- Interrupts the light beam of fork sensors as a carriage passes them.
- Datum: an M3 thread in the floor of a notch in the carriage's pad; distances outward, and down from that floor; mm.
- Notch: 12.4 wide along the travel and 2.5 deep, running across a pad 8 wide with the thread at its centre. A tool plate lies on the pad, so nothing may stand out of the notch's top.
- Fork: slot 5 wide, its middle 11.5 outward; mouth 3.2 down, floor 12.2 down. The sensor's body starts 4.8 outward.
- At the limits the beam must stay broken for the last 4 of travel and about 2.3 of buffer squeeze.
- No load; 250 mm/s; dry dust; 1,500 a year.

One bend does the job, so the flag is 0.5 mm DC01 sheet, laser-cut, bent on the brake and zinc plated.

It is 12 mm wide, which does two things. In the 12.4 mm notch it cannot turn, so a single screw holds it. And once its leading edge breaks a limit's beam, the carriage can go at most 6.3 mm further, so the beam stays broken up to the stop.

The leg stands 10.6 to 11.1 mm outward, 1.6 mm from one side of the fork and 2.9 mm from the other. It reaches 10.5 mm down: 7.3 mm into the slot and 1.7 mm off its floor. The arm passes 3.2 mm above the sensor.

With a button head of 1.65 mm, sheet and screw make 2.15 mm, which stays inside the 2.5 mm notch. The leg's lower corners are rounded to 1 mm.

The part in build123d (millimetres):

```python
"""Flag. Its origin is the screw hole in its underside."""

from build123d import *

FLAG_W, FLAG_T, FLAG_BEND, FLAG_TAIL, FLAG_REACH, FLAG_DROP, FLAG_CORNER = 12, 0.5, 0.5, 3.7, 11.1, 11, 1
CLEAR = {2.5: 2.9, 3: 3.4, 4: 4.5}


def rounded(corners):
    """The face inside corners (u, v, radius)."""
    with BuildSketch() as face:
        Polygon(*[c[:2] for c in corners], align=None)
        for u, v, r in corners:
            if r:
                fillet(face.vertices().sort_by_distance((u, v))[0], r)
    return face.sketch


with BuildPart() as flag:
    with BuildSketch(Plane.XZ):
        inner, low = FLAG_T - FLAG_REACH, FLAG_T - FLAG_DROP
        add(rounded([(FLAG_TAIL, 0, 0), (FLAG_TAIL, FLAG_T, 0), (-FLAG_REACH, FLAG_T, FLAG_BEND + FLAG_T), (-FLAG_REACH, low, 0), (inner, low, 0), (inner, 0, FLAG_BEND)]))
    extrude(amount=FLAG_W / 2, both=True)
    fillet(flag.edges().filter_by(Axis.X).group_by(Axis.Z)[0], FLAG_CORNER)
    Hole(CLEAR[3] / 2)

result = flag.part
```
